- Job: links a breaker's handle to its contact carrier, and lets go when a trip lever turns away.
- Datum: axis of the carrier's 2 mm polyamide peg, contacts closed; x to the rear, y up, z across.
- Handle link: 1.5 mm wire through the catch at (0.85, 2.7). It pushes 21 N downward, leaning 18.5° to the rear. Its arm lies at z 3.5 to 5.
- Trip lever's tooth: a cylindrical face of 6 mm radius about (9.7, 0.7), whose front edge is at (5.3, 4.75). It should let go within 11° of lever travel.
- Layer: carrier face at z -1, lever at z 1. Around the peg there is room up to a lid rib at z 5.2.
- Carrier's stop: a 1.6 mm post at (-2.3, 2.4), from the carrier's face up to z 0.9. It clears the latched catch, and halts the lifted one short of dead centre.
- Motion: drops about 43° when freed, and is lifted back for each closing.
- Play in the joints must not cost contact travel.
- Needed: 400,000 a year, flame-retardant.

The link's push has to turn the catch onto the tooth, so the nose reaches over the tooth by 7° of its 6 mm radius, 0.73 mm. That leaves 4° of the lever's 11° in hand. The bearing face is an arc about the lever's pivot, so the load goes through that pivot and doesn't turn the lever. With 35 Nmm from the link and a 7.5 mm arm, the nose carries about 5 N.

PBT takes up little water, so the small lap keeps its size, and it runs on a peg of a different plastic. The piece is moulded flat, 1.6 mm thick. Its hub rises to z 5, just under the lid's rib, which keeps the catch on its peg.

Both holes have 0.2 mm of running play, but each is set off by 0.09 mm toward its slack side. Under load the pins then sit almost exactly on their true centres.

CAD program (FreeCAD, mm):

```python
"""Catch. The link pushes 1 mm or more past its peg, so it drops wherever the handle is held. Its hub reaches the lid's rib.

Drawn where it lies in the breaker: the peg's axis, the brief's datum, is at x -54.7, y 40.3. The brief's z holds as it is.
"""

import math
import FreeCAD as App
import Part
from FreeCAD import Vector

DRAFT = 0.55
PIVOT = Vector(-45, 41, 0)
CATCH_PIN = Vector(-54.7, 40.3, 0)
LINK_FOOT = Vector(-53.85, 43, 0)
RUN = 0.2
CATCH_PEG = 2
BEAR = 0.09  # a loaded eye lies this far off its pin's centre, so that its play costs no overtravel
LINK_D = 1.5
LATCH_R = 6
LATCH_AT = 134
LATCH_LAP = 7
ARM_Z = (-0.8, 0.8)
LINK_Z = 4.25
LINK_TOP = LINK_Z + LINK_D / 2


def turned(point, centre, angle):
    return centre + App.Rotation(Vector(0, 0, 1), angle).multVec(point - centre)


def polar(centre, radius, angle):
    return turned(centre + Vector(radius, 0, 0), centre, angle)


def rounded(points, radii):
    """A closed face with straight sides through the points; each radius rounds its corner."""
    stops = []
    for before, here, after, radius in zip([points[-1], *points], points, [*points[1:], points[0]], radii):
        if not radius:
            stops.append((here, None, here))
            continue
        back, on = (before - here).normalize(), (after - here).normalize()
        half = back.getAngle(on) / 2
        reach = radius / math.tan(half)
        crown = here + (back + on).normalize() * (radius / math.sin(half) - radius)
        stops.append((here + back * reach, crown, here + on * reach))
    edges = []
    for (start, crown, end), following in zip(stops, stops[1:] + stops[:1]):
        if crown is not None:
            edges.append(Part.Arc(start, crown, end).toShape())
        edges.append(Part.LineSegment(end, following[0]).toShape())
    return Part.Face(Part.Wire(edges))


def disc(centre, radius, low, high):
    return Part.makeCylinder(radius, high - low, centre + Vector(0, 0, low))


def eye(pin, d, side, low, high):
    """A running hole for a pin that bears on its upper (1) or lower (-1) side."""
    return disc(pin - Vector(0, side * BEAR, 0), (d + RUN) / 2, low, high)


nose = polar(PIVOT, LATCH_R, LATCH_AT - LATCH_LAP / 2)
outline = rounded(
    [CATCH_PIN + Vector(1.2, -1.5, 0), polar(PIVOT, 5.5, 152), nose, turned(nose, CATCH_PIN, 14),
     LINK_FOOT + Vector(-1.3, 1.8, 0), CATCH_PIN + Vector(-1.7, 0.9, 0)],
    [0, 0, 0, 0.8, 1.5, 0])
outline.translate(Vector(0, 0, ARM_Z[0]))
arm = outline.extrude(Vector(0, 0, ARM_Z[1] - ARM_Z[0]))
arm = arm.fuse(disc(CATCH_PIN, 2, *ARM_Z))
arm = arm.cut(disc(PIVOT, LATCH_R + 0.02, *ARM_Z))
arm = arm.cut(eye(LINK_FOOT, LINK_D, -1, *ARM_Z)).removeSplitter()

hub_height = LINK_TOP - ARM_Z[1]
hub = Part.makeCone(1.85, 1.85 - hub_height * math.tan(math.radians(DRAFT)), hub_height,
                    CATCH_PIN + Vector(0, -BEAR, ARM_Z[1]))

catch = arm.fuse(hub).cut(eye(CATCH_PIN, CATCH_PEG, 1, ARM_Z[0], LINK_TOP)).removeSplitter()

result = catch
Part.show(result)
```
